Electronic modules drop into a well on top of a toy robot and take their power and signals through spring pins. This part is the fixed contact that one such pin lands on.

- It is soldered into a circuit board 1.6 mm thick, in a 1.6 mm hole.
- Its top must be level with the well's floor, 3.4 mm above the board.
- The floor is 2 mm thick and has a 2.8 mm hole over each contact. The floor is fixed separately from the board, so the two may be a little out of line.
- The pin's plunger is 1 mm across and presses with 0.3 N.
- Up to 0.75 A flows.
- Owners swap modules often, and the contact must not tarnish.
- 240,000 are needed a year.

At 240,000 a year a small stepped pin is best headed from wire, which wastes no metal. Brass C260 flows well in the die, solders and conducts. It is tumbled, nickel-plated, then gilded against tarnish, since 0.3 N is too little to break through an oxide film reliably. The nickel keeps the brass's copper and zinc from creeping through the gold.

The wire has the post's own size, 2 mm. One blow squeezes the tail down to 1.5 mm for the board's hole, another upsets a foot 2.6 mm across and 0.8 mm high. The foot stands on the board and sets the height, so the top comes level with the floor without a jig for depth. It leaves 0.6 mm under the floor.

The tail is 2.4 mm long and stands 0.8 mm out of the board for its solder. The post has 0.4 mm of room all round in the floor's hole, for the misalignment of shell and board. Its top keeps a flat of 1.6 mm for the 1 mm plunger.

The model, in FreeCAD:

```python
"""Short contact pad. The well's contact: its tail is soldered through the base board, and its foot stands on it."""

import FreeCAD as App
import Part
from FreeCAD import Vector

WELL_FLOOR = 38.5
SPRING_PIN_D = 1.5
PAD_D, PAD_FOOT_D, PAD_FOOT_H, PAD_TAIL = 2, 2.6, 0.8, 2.4
BASE_BOARD_Z = 33.5
BASE_BOARD_T = 1.6
BASE_BOARD_TOP = BASE_BOARD_Z + BASE_BOARD_T

tail, foot, top = SPRING_PIN_D / 2, PAD_FOOT_D / 2, WELL_FLOOR - BASE_BOARD_TOP
pad = Part.makeCylinder(foot, PAD_FOOT_H).multiFuse([
    Part.makeCylinder(tail, PAD_TAIL, Vector(0, 0, -PAD_TAIL)),
    Part.makeCylinder(PAD_D / 2, top - PAD_FOOT_H, Vector(0, 0, PAD_FOOT_H)),
]).removeSplitter()

# The outer rims: both ends of the pad, and both edges of the foot
rims = [
    e for e in pad.Edges
    if isinstance(e.Curve, Part.Circle)
    and (abs(e.Curve.Radius - foot) < 0.001
         or e.Curve.Center.z < -0.001
         or e.Curve.Center.z > PAD_FOOT_H + 0.001)
]
pad = pad.makeFillet(0.2, rims)

result = pad
Part.show(result)
```
